This is the main half of a drone's left rear arm, which carries a motor and folds 173° down and forward. The datum is a point on the hinge pin's axis; the pin is level and points outboard, 20° forward.

- Motor seat: 91.5 mm aft, 92.8 outboard, 8.8 below; its axis leans 8° outboard. The base is 24 mm across, with three M2 threads on a 14 mm circle, leads 8 mm inboard of its centre, and a shaft end 0.65 mm proud.
- Along the pin: a sliding cam, 10 mm round with flats 8.2 apart, from −0.6 to 3.4, which must turn with the arm; a neck, 4.96 mm thick, from 14.0 to 15.6.
- A fixed lug, 3 mm wide and out to 7 mm radius, stops the folded arm.
- A hull ledge 10 mm above the pin stops the open arm.
- Separate lower covers close the arm. Two 1.6 mm tapping screws hold the one at the root: 7.3 mm behind the pin and 7.3 along it, and 6.3 ahead of the pin and 10.7 along it.
- A hard landing lifts the foot under the motor with 53 N, 123 mm behind the pin.
- 25,000 a year.

The hinge cartridge has a neck between two larger diameters, so nothing can be slid over it. I split the arm in a plane through the pin's axis: the cartridge is laid in, and the lower cover closes round it. The arm is moulded in glass-filled nylon with 1.1 mm walls.

In the knuckle, one block grips the cam's flats with 0.08 mm a side, and a 1.4 mm rib runs in the neck. An arc in the knuckle's end gives the stop lug its travel.

The landing decides the heel, which meets the ledge about 10 mm behind the pin: 53 × 123 / 10 = 650 N. It is solid and bears on some 20 mm², about 33 MPa.

The motor stands on an upturned cup, whose top is 2 mm thick. Its holes follow the leaning axis, so they are drilled in a jig: three of 2.2 mm, one of 3.6 for the leads and one of 4.5 for the shaft end. Two pairs of ribs reach 1.2 mm below the seam and locate the underside. A small horn stands beside the motor.

CAD program (CadQuery, mm):

```python
"""Rear arm left.

The origin lies on the pin's axis, 12 outboard of the brief's datum; x runs out along the arm to the motor, and z points up, square to the seam.
The right arm is drawn first, then mirrored. SWIVEL, the motors' seats and LEDGE are given in the aircraft's coordinates: x aft, y to its right, z up.
"""

import math
import cadquery as cq


def tan(degrees):
    return math.tan(math.radians(degrees))


def polar(r, degrees):
    return r * math.cos(math.radians(degrees)), r * math.sin(math.radians(degrees))


XY, YZ = cq.Plane.named("XY"), cq.Plane.named("YZ")
DRAFT = 0.8
LEDGE = [(26, 52.8, 66), (37, 53, 64), (41, 53.1, 60)]
DIAGONAL, CANT, BELL_TOP = 380.1, 8, 15
MOTOR_AXIS = cq.Vector(0, *polar(1, 90 - CANT))
FRONT_SEAT = cq.Vector(-108, 159.2, 48.8)
REAR_SEAT = cq.Vector(138.5, math.sqrt(DIAGONAL**2 - (138.5 - FRONT_SEAT.x) ** 2) - FRONT_SEAT.y - 2 * BELL_TOP * MOTOR_AXIS.y, 34.2)
MOTOR_SCREWS, MOTOR_LEADS, SHAFT_RELIEF = [polar(7, a) for a in (0, 120, 240)], (-8, 0), 4.5
SEAT_D, SEAT_FLOOR, ARM_WALL = 24.4, 2, 1.1
SWIVEL_TURN, KNUCKLE_R, ELBOW = 20, 9.5, 12
SWIVEL = cq.Plane((47, 33.2, 43), xDir=(0, 0, -1), normal=(*polar(1, 90 + SWIVEL_TURN), 0))
REAR_FOLD = 173


def rect(u0, u1, v0, v1, r=0):
    return [(u0, v0, r), (u1, v0, r), (u1, v1, r), (u0, v1, r)]


def about_v(half):
    """An outline from its half at positive u."""
    return [*half, *((-c[0], *c[1:]) for c in half[::-1] if c[0])]


def around(corners):
    """Each corner as its point, the ways to its two neighbours and its radius."""
    points = [cq.Vector(c[0], c[1]) for c in corners]
    return [(p, (points[k - 1] - p).normalized(), (points[(k + 1) % len(points)] - p).normalized(), corners[k][2] if len(corners[k]) > 2 else 0)
            for k, p in enumerate(points)]


def inset(corners, by):
    """The outline with each side moved inward; by is one size, or one for each side."""
    by = by if isinstance(by, list) else [by] * len(corners)
    hand = math.copysign(1, sum(a[0] * b[1] - a[1] * b[0] for a, b in zip(corners, [*corners[1:], corners[0]])))
    moved = []
    for k, (p, back, on, r) in enumerate(around(corners)):
        sine, cosine = hand * on.cross(back).z, on.dot(back)
        if abs(sine) > 0.2:
            shift = (on * by[k - 1] + back * by[k]) * (1 / sine)
        else:
            shift = cq.Vector(back.y - on.y, on.x - back.x).normalized() * (hand * (by[k - 1] + by[k]) / 2)
        less = (by[k - 1] + by[k]) / 2 * sine / (1 - cosine)
        moved.append((p.x + shift.x, p.y + shift.y, max(r - less, 0.2) if r else 0))
    return moved


def outline(corners, at=XY, height=0, soft=False):
    """A closed wire through corners (u, v, radius). Soft corners are blends that begin that far from the corner."""
    bends, turns = [], around(corners)
    room = [min(1, 0.9 * (a[0] - b[0]).Length / (a[3] + b[3] or 1e-9)) for a, b in zip(turns, [*turns[1:], turns[0]])]
    for k, (p, back, on, r) in enumerate(turns):
        half = back.getAngle(on) / 2
        setback = r * min(room[k - 1], room[k]) if soft or not r else r / math.tan(half)
        middle = p if soft or not r else p + (back + on).normalized() * (r / math.sin(half) - r)
        bends.append([at.toWorldCoords((q.x, q.y, height)) for q in (p + back * setback, middle, p + on * setback)])
    edges = []
    for bend, following in zip(bends, [*bends[1:], bends[0]]):
        if (bend[0] - bend[2]).Length > 1e-6:
            edges.append(cq.Edge.makeBezier(bend) if soft else cq.Edge.makeThreePointArc(*bend))
        if (bend[2] - following[0]).Length > 1e-6:
            edges.append(cq.Edge.makeLine(bend[2], following[0]))
    return cq.Wire.assembleEdges(edges)


def blend(levels, at=XY):
    """A ruled loft through (height, outline) levels."""
    return cq.Workplane(obj=cq.Solid.makeLoft([outline(corners, at, height) for height, corners in levels], True))


def prism(corners, start, end, draft=0, at=XY):
    """An extrusion that has the outline at start and leans in toward end."""
    if draft:
        return blend([(start, corners), (end, inset(corners, abs(end - start) * tan(draft)))], at)
    return cq.Workplane(at).workplane(offset=start).polyline([c[:2] for c in corners]).close().extrude(end - start)


def rod(d, start, end, centre=(0, 0), draft=0, at=XY):
    """A pin or boss that is d across at start and leans in toward end."""
    return (
        cq.Workplane(cq.Plane(at.toWorldCoords((*centre, 0)), at.xDir, at.yDir * -1))
        .polyline([(0, start), (d / 2, start), (d / 2 - abs(end - start) * tan(draft), end), (0, end)])
        .close()
        .revolve(360, (0, 0, 0), (0, 1, 0))
    )


def row_at(rows, x):
    """The sizes at x, on curves through the rows that never overshoot them."""
    rates = [[(v - u) / (b[0] - a[0]) for u, v in zip(a, b)] for a, b in zip(rows, rows[1:])]
    slopes = [rates[0], *([2 * p * q / (p + q) if p * q > 0 else 0 for p, q in zip(a, b)] for a, b in zip(rates, rates[1:])), rates[-1]]
    k = max(0, min(sum(row[0] <= x for row in rows) - 1, len(rows) - 2))
    step = rows[k + 1][0] - rows[k][0]
    t = (x - rows[k][0]) / step
    return [(1 + 2 * t) * (1 - t) ** 2 * a + t * (1 - t) ** 2 * step * p + t * t * (3 - 2 * t) * b + t * t * (t - 1) * step * q
            for a, b, p, q in zip(rows[k], rows[k + 1], slopes[k], slopes[k + 1])][1:]


def flow(rows, section, start, end, wall=0, steps=14):
    """A smooth loft from start to end through section(sizes of a row); with wall, the room inside it."""
    fine = [start + (end - start) * k / 120 for k in range(121)]
    sizes, run = [row_at(rows, x) for x in fine], [0]
    for a, b in zip(sizes, sizes[1:]):
        run.append(run[-1] + math.hypot(fine[1] - fine[0], max(abs(v - u) for u, v in zip(a, b))))
    wires = []
    for n in range(steps + 1):
        k = min(sum(s <= run[-1] * n / steps for s in run) - 1, 119)
        x = fine[k] + (fine[1] - fine[0]) * (run[-1] * n / steps - run[k]) / (run[k + 1] - run[k])
        corners = section(*row_at(rows, x))
        if wall:
            near = [around(section(*row_at(rows, min(max(x + dx, start), end)))) for dx in (-1, 1)]
            moves = [(b[0] - a[0]).cross(a[2]).z / (min(x + 1, end) - max(x - 1, start)) for a, b in zip(*near)]
            corners = inset(corners, [wall * min(math.hypot(1, (u + v) / 2), 1.6) for u, v in zip(moves, [*moves[1:], moves[0]])])
        wires.append(outline(corners, YZ, x, soft=True))
    return cq.Workplane(obj=cq.Solid.makeLoft(wires))


def half_space(side, at=XY, gap=0):
    """All that lies above (1) or below (-1) a plane."""
    return prism(rect(-300, 300, -300, 300), side * gap, side * 200, at=at)


def seen_from(frame, plane):
    """A plane in the coordinates of a frame."""
    origin = frame.toLocalCoords(plane.origin)
    return cq.Plane(
        origin,
        frame.toLocalCoords(plane.origin + plane.xDir) - origin,
        frame.toLocalCoords(plane.origin + plane.zDir) - origin,
    )


CAM_D = 10
CAM_FLATS = 8.2
CAM_BACK = 4
NOSE_R = 0.6
PIN_D = 4.96
FOLD_SPRING = dict(wire=1.3, outer=7.7, active_coils=3, free_length=12.1, fitted_length=9.7)  # 89 N as fitted
REAR_VALLEY = -0.8
REAR_SLOPE = 25
STOP_R, STOP_HALF, STOP_TOP = 7.6, 1.5, 1.8  # radius of the recess for the stop lug; half width of the lug, which points down, and its end along the pin
REAR_BEAM = [(0, 8.6, 8.6, 8.6), (12, 8.2, 8.4, 8.4), (26, 7.4, 7.8, 7.8), (70, 6.4, 6.4, 6.4), (100, 5.8, 5.2, 5.4), (110, 6.8, 4.8, 5.6),
             (118, 8.6, 4.4, 5.8)]
ROOT_SEAM = 15
ROOT_SCREWS = [(5.2, -7), (-6.3, 1)]


def motor_place(seat, root):
    """A motor's frame: z along its shaft, x outward along the arm."""
    out = seat - root
    return cq.Plane(seat, xDir=out - MOTOR_AXIS * out.dot(MOTOR_AXIS), normal=MOTOR_AXIS)


ELBOW_AT = SWIVEL.toWorldCoords((0, 0, ELBOW))
REAR_MOTOR = motor_place(REAR_SEAT, ELBOW_AT)
REAR_LINE = REAR_SEAT - cq.Vector(0.6, 0.2, 5.6) - ELBOW_AT
REAR_ARM = cq.Plane(ELBOW_AT, xDir=REAR_LINE, normal=REAR_LINE.cross(SWIVEL.zDir))
KNUCKLE = cq.Plane(REAR_ARM.toLocalCoords(SWIVEL.origin), xDir=(0, 0, -1), normal=seen_from(REAR_ARM, SWIVEL).zDir)
KNUCKLE_PLAN = cq.Plane(KNUCKLE.origin, xDir=KNUCKLE.zDir.cross(cq.Vector(0, 0, 1)), normal=(0, 0, 1))
REAR_SHORT = 4.5


def ridge_rest(d, slope, short):
    """How high over a groove's bottom the ridge lies on its flank."""
    return round(tan(slope) * polar(d / 2, short)[1] + NOSE_R * (math.hypot(1, tan(slope)) - 1), 2)


REAR_CAM_Z = REAR_VALLEY + ridge_rest(CAM_D, REAR_SLOPE, REAR_SHORT)
REAR_COLLAR = REAR_CAM_Z + CAM_BACK + FOLD_SPRING["fitted_length"]


def keyed(d, flats, start, end, at=XY):
    """A round with two flats, which lie square to y."""
    return rod(d, start, end, at=at).intersect(prism(rect(-d, d, -flats / 2, flats / 2), start, end, at=at))


def beam(wall):
    """The upper half of an arm, run on 3 past its seam."""
    def section(half, high, deep):
        return about_v([(half + 0.2, -3), (half - 0.25, high * 0.55, 0.2 * high), (half * 0.62, high, 0.26 * half)])
    return flow(REAR_BEAM, section, REAR_BEAM[0][0], REAR_BEAM[-1][0], wall, 16)


def seat_body(motor, wall):
    """The cup under a motor, along z of its arm; its top is square to the motor's shaft."""
    o = motor.origin
    cup = rod(SEAT_D - 2 * wall - 0.2, o.z + 4, o.z - 13, (o.x, o.y), -2.2)
    return cup.intersect(half_space(-1, motor, wall * SEAT_FLOOR / ARM_WALL))


def seat_drillings():
    return [*((spot, 2.2) for spot in MOTOR_SCREWS), (MOTOR_LEADS, 3.6), ((0, 0), SHAFT_RELIEF)]


def knuckle(wall):
    """The root of a rear arm: a barrel about the pin, closed by a dome."""
    r = KNUCKLE_R - wall
    top = ELBOW + r - 0.2
    return (
        cq.Workplane(cq.Plane(KNUCKLE.origin, KNUCKLE.xDir, KNUCKLE.yDir * -1))
        .moveTo(0, 0.2 + wall)
        .lineTo(r, 0.2 + wall)
        .lineTo(r, top - (r - 1.5))
        .tangentArcPoint((1.5, top), relative=False)
        .lineTo(0, top)
        .close()
        .revolve(360, (0, 0, 0), (0, 1, 0))
    )


def rear_arm_body(wall=0):
    ends = knuckle(wall).add(seat_body(seen_from(REAR_ARM, REAR_MOTOR), wall))
    return beam(wall).union(ends, clean=False)


def knuckle_ribs(core):
    """The seat of the sliding cam, and the rib that runs in the pin's neck."""
    c = REAR_COLLAR
    return [prism(rect(-9.2, 9.2, start, end), 0, 9.2, -DRAFT, KNUCKLE_PLAN).intersect(core, clean=False)
            for start, end in ((0.4, 5), (c + 1, c + 2.4))]


def knuckle_room():
    """What the cartridge takes of the knuckle."""
    across = cq.Plane(KNUCKLE.origin, xDir=KNUCKLE.yDir, normal=KNUCKLE.zDir)
    return [keyed(CAM_D + 0.16, CAM_FLATS + 0.16, -1, 6, at=across), rod(CAM_D + 0.3, -1, 1.4, at=KNUCKLE),
            rod(PIN_D + 0.08, REAR_COLLAR, REAR_COLLAR + 3, at=KNUCKLE)]


def stop_arc():
    """The recess in the knuckle's end, from the lug's place with the arm open to its place with the arm folded."""
    lug = seen_from(REAR_ARM, SWIVEL)
    folded = lug.rotated((0, 0, -REAR_FOLD))
    sides = (
        prism(rect(-1, 9, -9, STOP_HALF + 0.03), -1, STOP_TOP + 0.2, at=lug)
        .union(prism(rect(-1, 9, -STOP_HALF - 0.03, 9), -1, STOP_TOP + 0.2, at=folded))
        .union(prism(rect(-9, 9, -9, 0), -1, STOP_TOP + 0.2, at=KNUCKLE))
    )
    return rod(2 * STOP_R, -1, STOP_TOP + 0.2, at=KNUCKLE).intersect(sides)


def heel():
    """It stops the open arm under the frame's ledge, about 10 behind the pin, and passes thrust and landings to the hull on 20 mm2"""
    (y0, z0, _), (y1, z1, _) = LEDGE[1:]
    under = seen_from(REAR_ARM, cq.Plane((0, y0, z0 - 0.02), xDir=(1, 0, 0), normal=(0, z0 - z1, y1 - y0)))
    return blend([(0, rect(4.8, 12, 0.2, 3.4)), (14, rect(4.8, 11.7, 0.2, 3.2))], KNUCKLE_PLAN).intersect(half_space(-1, under))


def root_groove():
    """It carries the root's seam on over the top."""
    return prism(rect(-12, 12, -1, 12), ROOT_SEAM - 0.1, ROOT_SEAM + 0.3, at=YZ).cut(beam(0.25), clean=False)


def rear_half(core):
    half = rear_arm_body().cut(rear_arm_body(ARM_WALL), clean=False)
    for rib in knuckle_ribs(core):
        half = half.union(rib, clean=False)
    for spot in ROOT_SCREWS:
        half = half.union(rod(3.4, 0, 10, spot, -DRAFT).intersect(core, clean=False), clean=False)
    half = half.union(heel(), clean=False).intersect(half_space(1), clean=False)
    for room in (*knuckle_room(), stop_arc()):
        half = half.cut(room, clean=False)
    return half


def rear_arm_moulding():
    core = rear_arm_body(0.5)
    arm = rear_half(core)
    for spot in ROOT_SCREWS:
        arm = arm.cut(rod(1.35, -0.5, 4.2, spot, DRAFT), clean=False)
    arm = arm.cut(root_groove(), clean=False)
    # the horn beside the motor
    x = REAR_LINE.Length - SEAT_D / 2 - 0.6
    arm = arm.union(blend([(4.2, rect(x - 9, x, -2.6, 2.6, 0.6)), (7.6, rect(x - 1.8, x - 0.3, -1.6, 1.6, 0.5))]), clean=False)
    # ribs whose ends reach into the underside and locate it
    for x in (55, 95):
        inner = row_at(REAR_BEAM, x)[0] - ARM_WALL
        rib = prism(rect(x - 0.5, x + 0.5, inner - 1.2, 9), 0, 9, -DRAFT).intersect(core, clean=False)
        end = prism(rect(x - 0.5, x + 0.5, inner - 1.2, inner - 0.15), 0, -1.2)
        for feature in (rib, end):
            arm = arm.union(feature, clean=False).union(feature.mirror("XZ"), clean=False)
    return arm


def make_rear_arm_right():
    arm = rear_arm_moulding()
    for spot, d in seat_drillings():
        arm = arm.cut(rod(d, 1, -SEAT_FLOOR - 0.5, spot, at=seen_from(REAR_ARM, REAR_MOTOR)), clean=False)
    return arm


piece = make_rear_arm_right()

result = piece.mirror("XZ").clean()
```
